- Job: grip for one of two drive wheels of an 11 kg robotic lawn mower, on wet grass and slopes of 20 degrees, without tearing the turf.
- Sits on a rigid polypropylene rim: radius 96, falling to 95.5 at the outer edge, 37 mm wide.
- The axle runs 110 mm above the ground.
- The wheel arch has a radius of 126 mm about the same axle; mud must pass.
- Torque 9 N m at most, both ways; speed 44 rpm. One wheel may carry 108 N.
- Outdoors all season: sun, rain, fertiliser.
- Two per mower, 120,000 a year.

At 110 mm radius the peak torque is 9 / 0.11 = 82 N at the ground. Smooth rubber slides on wet grass, so the tread has to bite.

A TPE grade made for polypropylene bonds to the rim when it is moulded on, so no glue or bead is needed. At peak torque the bond carries 94 N of shear over some 22,000 mm².

The band is 4 mm thick, to radius 100. Lugs rise 10 mm from it to 110, which leaves 16 mm to the arch for mud. Each lug tapers from about 8 mm at its root to 2 mm at its tip: narrow enough to sink in, wide enough below not to fold.

There are two rows of 20, staggered by half a pitch. A lug meets the ground every 9 degrees, about 17 mm, which evens out the ride. The mould parts between the rows, so each half draws its own row sideways without slides.

The model, in CadQuery:

```python
"""Tyre. The axle is the z axis, which points outward from the mower; z = 0 is the mower's centre plane."""

import math
import cadquery as cq

FINE_DRAFT = 0.6
WHEEL_R = 110
TYRE_IN, TYRE_OUT, TYRE_R, RIM_R, LUGS = 147, 185, 100, 96, 20


def tan(degrees):
    return math.tan(math.radians(degrees))


def lug_outline(inset=0):
    """The section of a lug, with every side moved inward by inset."""
    root, tip = TYRE_R - 1, WHEEL_R
    slope = (4.2 - 1.1) / (tip - root)
    side = inset * math.hypot(1, slope)
    root_y = 4.2 - slope * inset - side
    tip_y = 1.1 + slope * inset - side
    corners = [
        (root + inset, -root_y),
        (tip - inset, -tip_y),
        (tip - inset, tip_y),
        (root + inset, root_y),
    ]
    return cq.Sketch().polygon([*corners, corners[0]]).vertices(">X").fillet(0.8 - inset)


def make_lug(z0, z1):
    """A lug from z0 to z1; it narrows on the way by the draft."""
    end = lug_outline(abs(z1 - z0) * tan(FINE_DRAFT))
    return (
        cq.Workplane("XY", origin=(0, 0, z0))
        .placeSketch(lug_outline(), end.moved(cq.Location(cq.Vector(0, 0, z1 - z0))))
        .loft(ruled=True)
    )


def round_about(body, count, start=0):
    solid = body.solids().val()
    return cq.Workplane("XY").newObject(
        [
            solid.rotate(cq.Vector(0, 0, 0), cq.Vector(0, 0, 1), start + 360 * k / count)
            for k in range(count)
        ]
    )


def make_tyre():
    middle = (TYRE_IN + TYRE_OUT) / 2
    tyre = (
        cq.Workplane("XZ")
        .polyline(
            [
                (RIM_R, TYRE_IN + 1),
                (RIM_R - 0.5, TYRE_OUT + 0.3),
                (TYRE_R - 1, TYRE_OUT - 0.6),
                (TYRE_R - 0.4, TYRE_OUT - 1.2),
                (TYRE_R, middle),
                (TYRE_R - 0.4, TYRE_IN + 1.6),
                (TYRE_R - 1, TYRE_IN + 1),
            ]
        )
        .close()
        .revolve(360, (0, 0, 0), (0, 1, 0))
    )
    tyre = tyre.union(round_about(make_lug(middle, TYRE_OUT - 1.5), LUGS))
    return tyre.union(round_about(make_lug(middle, TYRE_IN + 2), LUGS, 180 / LUGS))


result = make_tyre()
```
